In a robot's wheel arm, two ball bearings and a gearhead share one bore. Something must keep the bearings' outer rings in place between the gearhead and a lip at the far end.

Measured from the face on which the gearhead's flange seats:
- bore 32 H7, 37 mm deep, ending at the lip
- gearhead pilot fills the bore from 0 to 2 mm
- two 6002 bearings lie from 19 to 37 mm
- a 20 mm axle collar turns in the bore from 3 to 19 mm

The gearhead's flange must seat fully on the arm. The axle may push with 100 N toward the gearhead. The piece goes in by hand before the gearhead. Needed: 200 a year.

The bearings must be held through their outer rings only, while a collar turns inside. That makes a plain tube. Room from pilot to bearing is 17 mm. I make the sleeve 16.9 mm long, because one that was too long would hold the gearhead's flange off its seat. The price is 0.1 mm of end play, and up to 0.34 mm with the narrowest bearings, since each may be 0.12 mm under its 9 mm. The collar still clears the pilot by 0.9 mm.

Outside it is 31.9 mm, so it slides into the 32 mm bore by hand. The 27 mm bore leaves 3.5 mm all round the collar and a wall of 2.45 mm that bears on the outer ring. A push of 100 N over 227 mm2 is 0.4 MPa, so strength decides nothing, and aluminium 6061-T6 will do.

It is turned and parted from tube, then faced to length, since the length is the one dimension that matters.

The part in CadQuery (millimetres):

```python
"""Bearing sleeve. z = 0 is its end toward the gearhead, 2.1 mm into the bore from the face on which the flange seats."""

import cadquery as cq

BEARING_OD = 32
BEARING_AT = (19, 28)


def make_ring(d, hole, t):
    """A plain ring or tube of length t, standing on z = 0."""
    return cq.Workplane("XY").circle(d / 2).circle(hole / 2).extrude(t)


SLEEVE = (BEARING_OD - 0.1, 27, BEARING_AT[0] - 2.1)  # 0.1 short of the gearhead's pilot, so that its flange seats

result = make_ring(*SLEEVE)
```
